- Holds the rubber edge of a speaker's bass radiator in the front plate, watertight and for good.
- Datum: the plate's front face, z to the front. All outlines are racetracks with end centres 22 mm apart.
- The plate is ABS. It has a rebate 40.3 mm wide and 1.2 deep, with a slot 3.5 wide that runs on 0.55 mm past each end. Inside it is a well 36.5 wide, with a ledge at z -3.6.
- On the ledge lies the rubber's bead: 36 wide outside, 2.5 across, 1.5 high. It seals at about 20 % squeeze.
- The rubber starts to move at a width of 30 mm, and swings 2.7 mm to the front.
- A grille lies at z 0.4.
- 50,000 a year.

Screws would each need a boss and a seal of their own in a plate that has to stay tight. I weld the ring in instead, which is why it is ABS like the plate: ultrasonic welding joins like to like in one stroke.

The flange, 40 mm wide and 1.2 thick, fills the rebate flush and sets the depth. From it a skirt, 36 wide, reaches down to z -2.4. That leaves the bead 1.2 of its 1.5 mm, the 20 % asked for, and the flange's seat decides it rather than the welder's pressure.

Flat on flat, the flange would join only in patches. So it has a pointed ridge all round its underside for the welding to melt, 0.4 mm high and 0.8 wide at the root, on a racetrack 38.2 wide. Its 0.16 mm² of melt has room in the gap between skirt and well, 0.25 by 1.2 mm, so the flange can still come down on its seat.

The skirt's wall is 1.4 mm. It bears on the outer part of the bead and stays 1.6 mm clear of the moving rubber.

It is an injection moulding, parted under the flange. The gate is at the flange's edge, where its stub stands in the slot. With a slot at both ends, the ring fits either way round.

The part in CadQuery (millimetres):

```python
"""Radiator ring. Its flange seats in the baffle, and its skirt squeezes the radiator's bead; the front lies on z = 0"""

import cadquery as cq

BAFFLE_Z1 = 24.6
RADIATOR_W = 36
RADIATOR_RUN = 22
RADIATOR_Z = 21
BEAD_SEAT = 1.2
CLAMP_W, CLAMP_T, CLAMP_WALL = 40, 1.2, 1.4
RIDGE_TRACK, RIDGE_W, RIDGE_H = 38.2, 0.8, 0.4  # the ridge that the welding melts


def racetrack(width):
    """An outline concentric with the passive radiator."""
    return cq.Workplane("XY").slot2D(RADIATOR_RUN + width, width, 90)


def weld_ridge():
    """Runs all round the flange's underside, its point toward the baffle."""
    r = RIDGE_TRACK / 2
    section = [(r - RIDGE_W / 2, -CLAMP_T), (r, -CLAMP_T - RIDGE_H), (r + RIDGE_W / 2, -CLAMP_T)]
    side, end = [cq.Workplane("XZ", origin=(0, RADIATOR_RUN / 2, 0)).polyline(section).close() for _ in range(2)]
    half = side.extrude(RADIATOR_RUN).union(end.revolve(180, (0, 0, 0), (0, 1, 0)))
    return half.union(half.rotate((0, 0, 0), (0, 0, 1), 180))


deep = BAFFLE_Z1 - RADIATOR_Z - BEAD_SEAT

ring = (
    racetrack(CLAMP_W).extrude(-CLAMP_T)
    .union(racetrack(RADIATOR_W).extrude(-deep))
    .cut(racetrack(RADIATOR_W - 2 * CLAMP_WALL).extrude(-deep))
    .union(weld_ridge())
)

result = ring
```
